A round sensor, 6.5 mm in diameter with a thin steel shell, has to be gripped inside a screw-on holder without being dented. Design the piece that goes between them. The holder's bore is 9 mm; from 14 mm below its mouth it narrows at 30° to the axis, down to 6.6 mm.

The holder screws over the end of a tube-like screw. When tight, that flat end stands 7.5 mm inside the holder's mouth and pushes on your part. The sensor's face rests on the same end, so your part must let the sensor through. Fitters will loosen and tighten it when they swap sensors. There are five in each unit, so 1,500 a year.

Tightening the holder shortens the space between a flat end and a cone, and a slit collet turns that into grip. It is acetal, which is springy enough to open again and soft enough not to mark the sensor's shell. Turning and one saw cut make it.

The outside is 8.8 mm, an easy fit in the 9 mm bore, and its front tapers at 30° like the holder's cone, so the two meet along a surface. The plain part is 6.7 mm long, which brings the taper into contact just as the screw's end reaches 7.5 mm. The whole collet is 8 mm long.

The 6.45 mm bore is 0.05 mm under the sensor's size, so it holds lightly while the sensor is pushed home. A 0.8 mm slit along one side lets it close.

The model, in CadQuery:

```python
"""Sensor collet."""

import math
import cadquery as cq

TAIL_L = 8
HOLDER_GAP = 0.5
HOLDER_BORE_D = 9
HOLDER_BORE_L = 14
COLLET_D, COLLET_BORE, COLLET_L, COLLET_ANGLE, COLLET_SLIT = 8.8, 6.45, 8, 30, 0.8


def tan(degrees):
    return math.tan(math.radians(degrees))


def half_section(*points):
    """The outline of a turned piece, as (diameter, z)."""
    return cq.Workplane("XZ").polyline([(d / 2, z) for d, z in points]).close()


COLLET_BARREL = HOLDER_BORE_L + (HOLDER_BORE_D - COLLET_D) / 2 / tan(COLLET_ANGLE) - (TAIL_L - HOLDER_GAP)
COLLET_TIP_D = COLLET_D - 2 * (COLLET_L - COLLET_BARREL) * tan(COLLET_ANGLE)

collet = (
    half_section((COLLET_BORE, 0), (COLLET_D, 0), (COLLET_D, COLLET_BARREL), (COLLET_TIP_D, COLLET_L), (COLLET_BORE, COLLET_L))
    .revolve(360, (0, 0), (0, 1))
    .cut(cq.Workplane("XY").box(COLLET_D, COLLET_SLIT, COLLET_L, centered=(False, True, False)))
)

result = collet
```
